Each tendon of a robotic hand runs through a wound steel sheath, like a bicycle's brake cable. Slack is taken up by moving the sheath's end, and this part does that.
- It goes into an M2.5 thread, in a wall 5.5 mm thick, with 1 mm free behind it, or in a hole 8.2 mm deep.
- The sheath ends in a loose brass ferrule, 2 mm in diameter and 3.6 mm long. Turning the adjuster must not twist the sheath.
- The 0.6 mm tendon passes through the middle.
- Travel at least 2.5 mm, with 3 mm of thread still engaged.
- The sheath pushes with up to 110 N.
- Three of these stand together, 8.8 mm between centres. Each must be turned with a small spanner while the tendons are in.
- Dry indoor use, handled often. 50 a year.

It's a hollow screw. The tendon goes through a 1 mm bore, and the ferrule stands in a 2.1 mm seat, 3.6 mm deep. With 0.1 mm of play the screw turns round the ferrule and leaves the sheath still. The step between the two bores takes the sheath's push.

The shank is 7.5 mm long. Set between 1 and 4 mm out, it stays within the free 1 mm behind the wall and keeps at least 3.5 mm in the thread. Drilling it leaves about 2.2 mm² at the thread's core, so 110 N presses it with 50 MPa. Stainless 303 carries that, turns cleanly at this size and stays clean in the hand.

The head is 5 mm across with flats for a 4 mm spanner, which leaves 3.8 mm between neighbours. A slimmer 3.2 mm nose above it holds most of the ferrule, so the spanner's part stays only 1.8 mm high.

The part in CadQuery (millimetres):

```python
"""Sheath adjuster. It is set with a 4 mm spanner, and turns about the sheath's ferrule."""

import cadquery as cq

TENDON_HOLE_D = 1
ADJUSTER_D = 2.5
ADJUSTER_L = 7.5
ADJUSTER_HEAD = (5, 1.8)
ADJUSTER_NOSE = (3.2, 2.2)
ADJUSTER_SEAT_D = 2.1
ADJUSTER_SEAT_DEPTH = 3.6
ADJUSTER_TOP = ADJUSTER_HEAD[1] + ADJUSTER_NOSE[1]
ADJUSTER_FLATS = 4
LEAD_IN = 0.3


def turned(profile):
    """The half section (radius, z) of a round piece."""
    return cq.Workplane("XZ").polyline(profile).close().revolve(360, (0, 0, 0), (0, 1, 0))


def adjuster_profile():
    r, (head, high), nose = ADJUSTER_D / 2, ADJUSTER_HEAD, ADJUSTER_NOSE[0] / 2
    return [(TENDON_HOLE_D / 2, -ADJUSTER_L), (r - 0.25, -ADJUSTER_L), (r, 0.25 - ADJUSTER_L), (r, 0), (head / 2, 0), (head / 2, high), (nose, high), (nose, ADJUSTER_TOP),
            (TENDON_HOLE_D / 2, ADJUSTER_TOP)]


head, high = ADJUSTER_HEAD
part = (
    turned(adjuster_profile())
    .faces(">Z").workplane(origin=(0, 0, 0))
    .hole(ADJUSTER_SEAT_D, ADJUSTER_SEAT_DEPTH)
    .faces(">Z").edges(cq.selectors.RadiusNthSelector(0)).chamfer(LEAD_IN)
)
flats = (
    cq.Workplane("XY")
    .rarray(1, ADJUSTER_FLATS + head, 1, 2)
    .rect(2 * head, head)
    .extrude(high)
)

result = part.cut(flats)
```
